Between a mower's height knob and its lead screw we need a double gear that speeds up the motion.

Datum: the idler's pin, on top of the gear housing; Z up.
- Pin: moulded, 8.06 mm across at its foot and 7.8 mm at its top. A plate closes it off at Z 12.25.
- Knob gear: acetal, 34 teeth, module 2, 20°, Z 7 to 12, axis 48 mm away. It passes over the idler's lower half.
- Screw gear: acetal, 20 teeth, same module, Z 0.3 to 6.3, axis 46 mm away.
- Backlash 0.35 mm in each mesh.

A forced knob gives 0.41 N·m on this gear. It makes just under two turns from end to end, by hand, without grease. Quantity: 20,000 a year.

The two distances fix the teeth: 48 − 34 = 14 for the upper pinion and 46 − 20 = 26 for the lower gear. The big gear ends at Z 6.3, which leaves 0.7 mm under the knob gear that runs over it.

The pinion is the weak member: 0.41 / 0.014 = 29 N on 5 mm of tooth, about 11 MPa at the root. PA6 takes this, also when damp, and runs dry against the acetal gears on both sides.

Both gears and the hub are one moulding, parted between the two sets of teeth. To keep it from sinking, a pocket 3.5 mm deep hollows the big gear from below, and a ring-shaped one hollows the pinion from above. Walls stay near 2.5 mm.

The 8.3 mm bore has at least 0.24 mm of play on the tapered pin. A 14 mm hub face stands 0.3 mm below the teeth, so only it rubs on the housing.

The model, in CadQuery:

```python
"""Idler, about its pin's axis. The top of the gear housing lies at Z = 156 here, not at 0."""

import math
import cadquery as cq

WALL = 2.5
DRAFT = 1
LEAD_IN = 0.5
OVAL_TOP = 156
MODULE = 2
PINION_TEETH = 14
IDLER_TEETH = 26
BACKLASH = 0.35
LOW_GEAR, HIGH_GEAR, GEAR_PLATE_Z = (OVAL_TOP + 0.3, 162.3), (163, 168), 168.25


def slope(degrees):
    return math.tan(math.radians(degrees))


def turned(profile):
    """A profile (radius, z) revolved about Z."""
    return cq.Workplane("XZ").polyline(profile).close().revolve(360, (0, 0, 0), (0, 1, 0))


def seat(d, mouth, floor):
    """A straight bore from its mouth to its floor, with a lead-in."""
    r, inward = d / 2, math.copysign(LEAD_IN, floor - mouth)
    return turned([(0, mouth), (r + LEAD_IN, mouth), (r, mouth + inward), (r, floor), (0, floor)])


def gear(teeth, z0, z1):
    """Involute spur teeth, 20 degrees, with one tooth on +X."""
    pitch, angle = MODULE * teeth / 2, math.radians(20)
    base, root, tip = pitch * math.cos(angle), pitch - 1.25 * MODULE, pitch + MODULE
    start = max(base, root + 0.3)
    middle = (start + tip) / 2

    def flank(k, r, side):
        roll = math.acos(min(base / r, 1))
        turn = 2 * math.pi * k / teeth + side * (math.pi / (2 * teeth) - BACKLASH / (4 * pitch) + math.tan(angle) - angle - math.tan(roll) + roll)
        return (r * math.cos(turn), r * math.sin(turn))

    outline = cq.Workplane("XY", origin=(0, 0, z0)).moveTo(*flank(0, root, -1))
    for k in range(teeth):
        outline = (
            outline.lineTo(*flank(k, start, -1))
            .threePointArc(flank(k, middle, -1), flank(k, tip, -1))
            .lineTo(*flank(k, tip, 1))
            .threePointArc(flank(k, middle, 1), flank(k, start, 1))
            .lineTo(*flank(k, root, 1))
        )
        if k < teeth - 1:
            outline = outline.lineTo(*flank(k + 1, root, -1))
    return outline.close().extrude(z1 - z0)


def ring(outer, inner, z0, z1, draft=DRAFT):
    """A tube that stands on z0 and thins toward z1."""
    thinning = abs(z1 - z0) * slope(draft)
    return turned([(inner / 2, z0), (outer / 2, z0), (outer / 2 - thinning, z1), (inner / 2 + thinning, z1)])


idler = (
    gear(IDLER_TEETH, *LOW_GEAR)
    .union(gear(PINION_TEETH, LOW_GEAR[1], HIGH_GEAR[1]))
    .union(cq.Workplane("XY", origin=(0, 0, OVAL_TOP)).circle(14 / 2).extrude(LOW_GEAR[0] - OVAL_TOP))
    .cut(ring(MODULE * IDLER_TEETH - 10, 14, LOW_GEAR[0], LOW_GEAR[1] - WALL))
    .cut(ring(18, 13.4, HIGH_GEAR[1], LOW_GEAR[1]))
    .cut(seat(8.3, OVAL_TOP, GEAR_PLATE_Z))
)

result = idler
```
